People slide a cupboard door open with this handle, mostly by pushing it sideways. The door's front face is the datum.

1. The door is 18 mm thick there, with a 4.3 mm hole right through. The hole is countersunk to 9 mm at the rear, where nothing may stand proud.
2. A second handle, on the neighbouring door, is 41 mm away centre to centre. Fingers must fit between the two.
3. Someone may hang on it with 150 N downward.
4. It is touched daily by adults and children, so no sharp edges where fingers go.
5. It should look at home on black barn-door fittings.
6. We need 800 a year and won't pay for a mould.

Turning from aluminium bar avoids a mould, and black powder coat matches the fittings. The knob is a mushroom, 21 mm across and 26 high. That leaves 20 mm to its neighbour, enough for an adult's fingertip, which is 16 to 20 mm wide. A 27 mm knob would leave 14 mm, enough for a child's finger but up to 6 mm short for an adult's. The domed crown runs into a 6 mm rim radius, so the part that a hand pushes has only curves.

Below the rim a 5 mm cove narrows the stem to 10.7 mm, which gives fingertips a hold. The undercut stops at 58°, because at 75° the stem would shrink to 4.7 mm, hardly more than its M4 thread. A 150 N pull at the rim acts 9.3 mm above this waist: 1.4 Nm, or about 12 MPa with the threaded hole taken out. The foot widens again to 16 mm to spread the load on the door. Its upper edge, which fingertips in the cove will touch, would be sharp as a plain corner, so it has a 0.5 mm radius.

An M4 countersunk screw comes from behind and lies flush. At 30 mm long it enters the knob by 12 mm, so the thread is 14 mm deep, in a drilled hole of 18 mm that gives the tap room.

The part in FreeCAD (millimetres):

```python
"""Knob."""

import FreeCAD as App
import Part
from FreeCAD import Vector
from math import asin, cos, degrees, radians, sin

KNOB_D, KNOB_H, DOME_R, RIM_R, COVE_R, EDGE_R, UNDERCUT = 21, 26, 18, 6, 5, 0.5, 58
KNOB_THREAD, KNOB_TAP_L, KNOB_DRILL, KNOB_DRILL_L = 4, 14, 3.3, 18  # for an ISO 10642 M4 screw


def polar(center, r, angle):
    """The point at a radius and angle about a centre."""
    return center + Vector(r * cos(radians(angle)), 0, r * sin(radians(angle)))


def knob_profile():
    """Dome, rim, cove and rounded edge, from the crown to the foot."""
    dome = degrees(asin((KNOB_D / 2 - RIM_R) / (DOME_R - RIM_R)))
    dome_c = Vector(0, 0, KNOB_H - DOME_R)
    rim_c = polar(dome_c, DOME_R - RIM_R, 90 - dome)
    cove_c = polar(rim_c, RIM_R + COVE_R, -UNDERCUT)
    edge_c = polar(cove_c, COVE_R + EDGE_R, 180 + UNDERCUT)  # the foot's upper edge, which fingertips touch

    crown = Vector(0, 0, KNOB_H)
    dome_end = polar(dome_c, DOME_R, 90 - dome)
    rim_end = polar(rim_c, RIM_R, -UNDERCUT)
    cove_end = polar(cove_c, COVE_R, 180 + UNDERCUT)
    edge_end = polar(edge_c, EDGE_R, 0)
    arcs = [
        Part.Arc(crown, polar(dome_c, DOME_R, 90 - dome / 2), dome_end),
        Part.Arc(dome_end, polar(rim_c, RIM_R, (90 - dome - UNDERCUT) / 2), rim_end),
        Part.Arc(rim_end, polar(cove_c, COVE_R, 180), cove_end),
        Part.Arc(cove_end, polar(edge_c, EDGE_R, UNDERCUT / 2), edge_end),
    ]
    foot = Part.makePolygon([edge_end, Vector(edge_end.x, 0, 0), Vector(0, 0, 0), crown])
    return Part.Face(Part.Wire([arc.toShape() for arc in arcs] + foot.Edges))


knob = knob_profile().revolve(Vector(0, 0, 0), Vector(0, 0, 1), 360)
knob = knob.cut(Part.makeCylinder(KNOB_THREAD / 2, KNOB_TAP_L))
knob = knob.cut(Part.makeCylinder(KNOB_DRILL / 2, KNOB_DRILL_L))

result = knob
Part.show(result)
```
